A toy dog is switched on and off by a finger on its chest, and this part passes the push to a latching switch. Take the rear face of the chest plate around its 17.4 mm hole as zero, outward positive: behind the hole is a round pocket of 19.4 mm, and the plate's domed front lies between 1.2 and 3.5 mm out. The switch's plunger is 2.8 mm across, stands on the hole's axis, ends at +0.5 mm and travels 1.8 mm inward under about 2 N; the top of the switch body is at -3.5 mm. The part must not come out through the hole, and 100,000 are needed a year.

The button has to ride on the plunger, stay behind the plate and clear the switch body when pressed. I mould it in ABS as a shallow cap, 17 mm across, with a domed top 4 mm above the plate's rear face, so a finger finds it.

A 19 mm flange, 1 mm thick, can't pass the 17.4 mm hole and still moves freely in the 19.4 mm pocket. In the middle a stem with a bore of 2.76 mm grips the 2.8 mm plunger over 1.3 mm, so there is no clip or screw. A lead-in of 0.3 mm at its mouth starts the plunger straight. The stem ends at -1.1 mm. Fully pressed it reaches -2.9 mm, 0.6 mm short of the switch body.

Between skirt and stem the cap is hollow, which keeps the skirt near 1.4 mm and the roof near 1.5 mm. A stem that is solid over the plunger would put 3.5 mm of ABS there, 5.1 mm across, and leave a sink mark in the middle of the visible dome. So the bore goes on at its full 2.76 mm from +0.5 to +2.4 mm, crossed by a web 0.8 mm thick on which the plunger bears, and the stem is slim, 4.7 mm across where it meets the roof. That leaves 1.6 mm under the dome and a stem wall of 1 mm there, about 60% of the roof, which keeps the sink from showing. Round the plunger 0.9 mm of wall is left to grip it.

CAD program (FreeCAD, mm):

```python
"""Chest button. z = 0 is the face of its flange; its stem is pressed on the switch's plunger."""

import math

import FreeCAD as App
import Part
from FreeCAD import Vector

PLAY = 0.1
PLATE_FRONT = 42
PLATE_BACK = 30
BUTTON, BUTTON_SEAT = 17, 38.5
SWITCH_TOP = 9
PLUNGER = 2.8
PLUNGER_GRIP = 1.6
INTERFERENCE = 0.04
WEB = 0.8  # it crosses the bore, and the plunger bears on it

top, r, seat, bore = PLATE_FRONT - BUTTON_SEAT, BUTTON / 2, PLATE_BACK + SWITCH_TOP - BUTTON_SEAT, (PLUNGER - INTERFERENCE) / 2
mouth = seat - PLUNGER_GRIP
core = top - 1.1  # the bore goes on past the plunger's end, so that the dome doesn't sink

points = [Vector(x, 0, z) for x, z in (
    (r - PLAY, top - 0.4), (r, 0), (r + 1, 0), (r + 1, -1), (r - 1.3, -1), (r - 1.5, top - 1.6), (bore + 0.95, top - 1.2),
    (bore + 0.85, mouth), (bore + 0.2, mouth), (bore, mouth + 0.3), (bore, core), (0, core), (0, top + 0.5))]

# the dome is level at the axis, so its centre lies on the axis
rim, apex = points[0], points[-1]
drop = apex.z - rim.z
dome_r = (rim.x ** 2 + drop ** 2) / (2 * drop)
middle = Vector(rim.x / 2, 0, apex.z - dome_r + math.sqrt(dome_r ** 2 - (rim.x / 2) ** 2))
dome = Part.Arc(apex, middle, rim).toShape()

profile = Part.Face(Part.Wire(Part.makePolygon(points).Edges + [dome]))
button = profile.revolve(Vector(0, 0, 0), Vector(0, 0, 1), 360)

# the web runs into the stem's wall and the roof
width = 2 * bore + 0.4
web = Part.makeBox(width, WEB, top - seat, Vector(-width / 2, -WEB / 2, seat))

result = button.fuse(web).removeSplitter()
Part.show(result)
```
